In a robot's wrist, this shaft takes rotation from a mitre gear to the reducer that turns the tool. Distances run along it from the wrist's bending axis.

- Mitre gear: 10 mm bore, with a 3 × 3 × 12 mm key, from 11 to 27.5 mm. A 0.5 mm shim of 16 mm outside diameter goes behind it to set the backlash. It is clamped from its free end.
- Bearing: 17 × 35 × 10 mm, from 28 to 38 mm.
- Reducer: its input shaft, 14 mm in diameter with a 5 mm key, points back from its shoulder at 91 mm to 80 mm. It has its own bearings.
- The room round the shaft is 60 mm in diameter beyond 44 mm.
- Peak torque 2.2 N m, reversing, at up to 5,000 rpm, in semi-fluid grease.
- Gear and reducer must run true to each other.
- Quantity: 300 a year.

The reducer's input shaft has its own bearings, so it can carry one end of this shaft, and a single bearing near the gear is enough. The front end is therefore a socket, 14 mm in bore and 12 mm deep, in a 25 mm head. The reducer's key stands in an open slot, and an M4 set screw opposite holds the two together.

At the other end a 9.98 mm seat carries the mitre gear. It stops 0.5 mm inside the gear's face, so an end screw clamps the gear against its shim and the 17 mm shoulder. The bearing is pressed on a 17.01 mm seat, up to a 22 mm shoulder.

C45 is enough: at the keyway about 8.2 mm of the diameter is left, and 2.2 N m gives some 22 MPa with the screw's hole allowed for. The shaft is turned and keyseated. Gear seat and bearing seat are then ground in one holding, and the socket is ground true to them, which keeps gear and reducer true.

CAD program (CadQuery, mm):

```python
"""J6 drive shaft."""

import math
import cadquery as cq

LEAD = 0.5  # lead-in chamfer
FIT = 0.04  # comes off a spigot or shaft
PITCH = {3: 0.5, 4: 0.7, 5: 0.8, 6: 1, 8: 1.25, 10: 1.5}

MOTOR_SHAFT = 14
MOTOR_KEY = 5
B6003_BORE = 17
B6003_WIDTH = 10
HEAD_FRONT = 96
BEVEL_BORE = 10
BEVEL_FRONT = 11
BEVEL_BACK = 28

TIGHT = 0.01  # k5 bearing seats
WRIST_INPUT_SHOULDER = 5
SOCKET_END = HEAD_FRONT - WRIST_INPUT_SHOULDER
BEVEL_KEY = (3, 12, 20)
SOCKET_KEY = (MOTOR_KEY, 26, SOCKET_END + 1.5)  # a slot for the key in the reducer's shaft
KEY_DEPTHS = {3: 1.8, 5: 3, 6: 3.5}  # in the shaft
BEVEL_SCREW = (4, 10, 1.5)  # thread, length, the thickness that it clamps
SOCKET_SET_AT = SOCKET_END - 6
START = BEVEL_FRONT + 0.5


def key_face(shaft, key):
    """The floor of a shaft's keyway, on +x."""
    return cq.Plane(origin=(shaft / 2 - KEY_DEPTHS[key[0]], 0, key[2]), xDir=(0, 0, 1), normal=(1, 0, 0))


def shaft_keyway(shaft, key):
    return cq.Workplane(key_face(shaft, key)).slot2D(key[1], key[0]).extrude(2 * key[0])


def tapped_hole(z, bolt):
    """Blind thread up from z, with the drill's run-out and point."""
    size, length, grip = bolt
    pitch = PITCH[size]
    depth = math.ceil(length - grip + 1.5 * pitch)
    core, deep = size - pitch, depth + math.ceil(2 * pitch)
    return (
        cq.Workplane("XZ", origin=(0, 0, z))
        .polyline([
            (0, 0),
            (size / 2, 0),
            (size / 2, depth),
            (core / 2, depth),
            (core / 2, deep),
            (0, deep + 0.18 * core),
        ])
        .close()
        .revolve(360, (0, 0), (0, 1))
    )


def make_j6_drive_shaft():
    bevel = (BEVEL_BORE - FIT / 2) / 2
    seat = (B6003_BORE + TIGHT) / 2
    seat_end = BEVEL_BACK + B6003_WIDTH
    body, head = 22 / 2, 25 / 2
    socket = MOTOR_SHAFT / 2

    shaft = (
        cq.Workplane("XZ")
        .polyline([
            (0, START),
            (bevel - LEAD, START),
            (bevel, START + LEAD),
            (bevel, BEVEL_BACK),
            (seat - LEAD, BEVEL_BACK),
            (seat, BEVEL_BACK + LEAD),
            (seat, seat_end),
            (body - LEAD, seat_end),
            (body, seat_end + LEAD),
            (body, 72),
            (head - LEAD, 72),
            (head, 72 + LEAD),
            (head, SOCKET_END - LEAD),
            (head - LEAD, SOCKET_END),
            (socket + LEAD, SOCKET_END),
            (socket, SOCKET_END - LEAD),
            (socket, SOCKET_END - 12),
            (0, SOCKET_END - 12),
        ])
        .close()
        .revolve(360, (0, 0), (0, 1))
    )
    set_screw = cq.Workplane("YZ", origin=(-13, 0, SOCKET_SET_AT)).circle(4 / 2).extrude(8)
    return (
        shaft.cut(tapped_hole(START, BEVEL_SCREW))
        .cut(shaft_keyway(BEVEL_BORE, BEVEL_KEY))
        .cut(shaft_keyway(MOTOR_SHAFT, SOCKET_KEY))
        .cut(set_screw)
    )


result = make_j6_drive_shaft()
```
